Both wings of a flapping drone swing on one fixed 2.98 mm pin. On each side of a central support, two wing arms sit next to each other on the pin in a space of 12.6 mm before the next support. Every arm is 4 mm thick and holds a ball bearing of 4 mm bore and 4 mm width, whose inner ring is 5.8 mm across and whose flange stands 0.8 mm out of the arm. Something must fit each bearing to the pin and keep arms and supports apart, forty times a year. A bearing carries up to 172 N, and the wings reverse at up to 5.5 beats a second.

One bush per bearing can do both jobs: fill the gap between a 4 mm bore and a 3 mm pin, and space the arms. Two bushes share 12.6 mm, so each is 6.25 mm long, which leaves 0.1 mm of end play in all.

The shank is 3.98 mm and is bonded into the inner ring. A collar, 0.5 mm thick, stops against the ring on the flange's side and takes the thrust. It is 5.5 mm across, less than the ring's 5.8, so it never rubs on the part that turns with the wing. The shank's other end stands 0.95 mm out of the arm and meets the next bush or a support.

The wall is only 0.5 mm. Free-cutting brass lets me turn the outside and ream the bore in one holding, so the two stay concentric.

The part in build123d (millimetres):

```python
"""Hinge bush. Bonded in a hinge bearing, its collar on the flange's side: it takes the thrust, and nothing in the hinge is loose."""

from build123d import *

HINGE_BEARING = dict(bore=4, ring=5.8, outside=10, wide=4, flange=11.6, lip=0.8)      # MF104ZZ, 270 N static
SEAT_PLAY = 0.02
END_FLOAT = 0.05
PIN_D = 3
ARM = 4
BUSH_NOSE, BUSH_COLLAR, BUSH_D = 1, 0.5, 5.5    # a bush in each bearing stands out of its arm on both sides and spaces the hinge
BUSH_PITCH = BUSH_NOSE + ARM + HINGE_BEARING["lip"] + BUSH_COLLAR


def turned(profile):
    """A round piece from (diameter, z) corners."""
    with BuildPart() as piece:
        with BuildSketch(Plane.XZ):
            Polygon(*[(d / 2, z) for d, z in profile], align=None)
        revolve(axis=Axis.Z)
    return piece.part


BUSH_LONG, BUSH_SHANK = BUSH_PITCH - END_FLOAT, HINGE_BEARING["bore"] - SEAT_PLAY
BUSH_PROFILE = [(BUSH_SHANK - 0.4, BUSH_LONG - BUSH_COLLAR), (BUSH_SHANK, BUSH_LONG - BUSH_COLLAR - 0.3), (BUSH_SHANK, 0), (BUSH_D, 0), (BUSH_D, -BUSH_COLLAR)]

with BuildPart() as bush:
    add(turned([(0, BUSH_LONG - BUSH_COLLAR), *BUSH_PROFILE, (0, -BUSH_COLLAR)]))
    Hole(PIN_D / 2)

result = bush.part
```
